Inside a lampshade's neck, something has to hold the lampholder on the shade's axis. Please design it, for 3,000 lamps a year.

The neck is a cone opening at 7 degrees a side toward the mouth; its 1 mm wall has an outside radius of 28 mm at the closed end. The holder's seat is 25 mm from that end. It screws on an M10 x 1 tube with two flats 8.8 mm apart, through which the cord passes, and locks to the tube with its own set screw.

Two M3 screws come in through the neck wall, 36 and 46 mm along it from the closed end. They also hold the shade to its bracket, and nobody can reach a nut in there. A cord grip enters at 59 mm and needs about 6.5 mm of room round it. Holder and bulb weigh under 0.1 kg, but the holder mustn't turn when a bulb is changed.

One bent strip does both jobs: an upright leg carries the holder on the axis, and a foot along the neck wall is the nut for the two screws.

The load is tiny, so thread depth sets the thickness. At 3 mm, an M3 thread tapped straight into the foot has six turns, and no loose nut is needed. Soft DC01 is strong enough and bends easily. It is laser cut, bent once, drilled, tapped and zinc plated.

The bend is 83 degrees, not 90, because the wall slopes by 7 and the leg must stand square to the axis. The strip is 12 mm wide, so the foot lies close to the round wall. It ends 52 mm along the neck, just clear of the cord grip.

On the axis the leg widens to an 18 mm eye. Its hole is 10.2 mm with flats 9 mm apart, which key the tube's flats, so changing a bulb can't turn the holder and twist the cord.

The part in OpenSCAD (millimetres):

```openscad
/*
Strap. Carries the lampholder on the shade's axis, and is the nut plate of the bracket's screws.

z runs along the axis toward the mouth; z = 0 is the leg's face toward the neck's closed end, 22 mm from that end.
Only on_neck counts from the closed end itself.
*/

$fn = 96;

PLATE = 2;
BEND_R = 2;
CHEEK_H = 25;
KNUCKLE_PIN = 4;
BRACKET_SCREWS = [-13, -3];
BRACKET_Z = CHEEK_H + KNUCKLE_PIN / 2 + PLATE;
SHADE_T = 1;
NECK_R = 28;
NECK_TAPER = 7;
NECK_BACK = 49;
STRAP_T = 3;
STRAP_W = 12;
STRAP_EYE = 18;
STRAP_AT = 22;
STRAP_END = 3;
STRAP_LIFT = 0.65;
NIPPLE_D = 10;
NIPPLE_FLATS = 8.8;
NIPPLE_PLAY = 0.2;
STRAP_Z = BRACKET_Z + SHADE_T + STRAP_LIFT;  // its edges lie on the round wall, which the screws then press flat onto it

BEND_STEPS = 24;
EPS = 0.01;

// A circle with two flats, which face y.
module flatted(d, flats) {
    intersection() {
        circle(d = d);
        square([2 * d, flats], center = true);
    }
}

// A place on the outside of the neck, z outward and x toward the mouth.
module on_neck(along) {
    translate([NECK_R + along * sin(NECK_TAPER), 0, along * cos(NECK_TAPER)])
        rotate([180, NECK_TAPER - 90, 0])
            children();
}

STRAP_BEND = 90 - NECK_TAPER;
STRAP_DROP = NECK_R + STRAP_AT * tan(NECK_TAPER) - (STRAP_Z - BRACKET_Z) / cos(NECK_TAPER);  // axis to the heel
STRAP_HEEL = (BEND_R + STRAP_T) * tan(STRAP_BEND / 2);
STRAP_FOOT = NECK_BACK + STRAP_END - STRAP_AT / cos(NECK_TAPER)
    + (STRAP_Z - BRACKET_Z) * tan(NECK_TAPER) - STRAP_HEEL;

// A point of the strap's bend, at radius r and angle from the bend's start.
function on_bend(r, angle) = [
    STRAP_DROP - STRAP_HEEL + r * sin(angle),
    BEND_R + STRAP_T - r * cos(angle)
];

module outline() {
    linear_extrude(2 * NECK_BACK, center = true)
        offset(r = -2) offset(delta = 2) {
            circle(d = STRAP_EYE);
            translate([0, -STRAP_W / 2]) square([2 * NECK_R, STRAP_W]);
        }
}

module nipple() {
    translate([0, 0, -EPS])
        linear_extrude(STRAP_T + 2 * EPS)
            flatted(NIPPLE_D + NIPPLE_PLAY, NIPPLE_FLATS + NIPPLE_PLAY);
}

module screws() {
    translate([0, 0, -STRAP_AT])
        on_neck(NECK_BACK)
            for (x = BRACKET_SCREWS)
                translate([x, 0, -10]) cylinder(h = 10, d = 3);  // tapped M3
}

module profile() {
    foot = STRAP_FOOT * [cos(STRAP_BEND), sin(STRAP_BEND)];
    polygon(concat(
        [[-STRAP_EYE, 0]],
        [for (i = [0 : BEND_STEPS]) on_bend(BEND_R + STRAP_T, STRAP_BEND * i / BEND_STEPS)],
        [on_bend(BEND_R + STRAP_T, STRAP_BEND) + foot, on_bend(BEND_R, STRAP_BEND) + foot],
        [for (i = [BEND_STEPS : -1 : 0]) on_bend(BEND_R, STRAP_BEND * i / BEND_STEPS)],
        [[-STRAP_EYE, STRAP_T]]
    ));
}

module strap() {
    difference() {
        intersection() {
            rotate([90, 0, 0])
                linear_extrude(2 * STRAP_EYE, center = true)
                    profile();
            outline();
        }
        nipple();
        screws();
    }
}

strap();
```
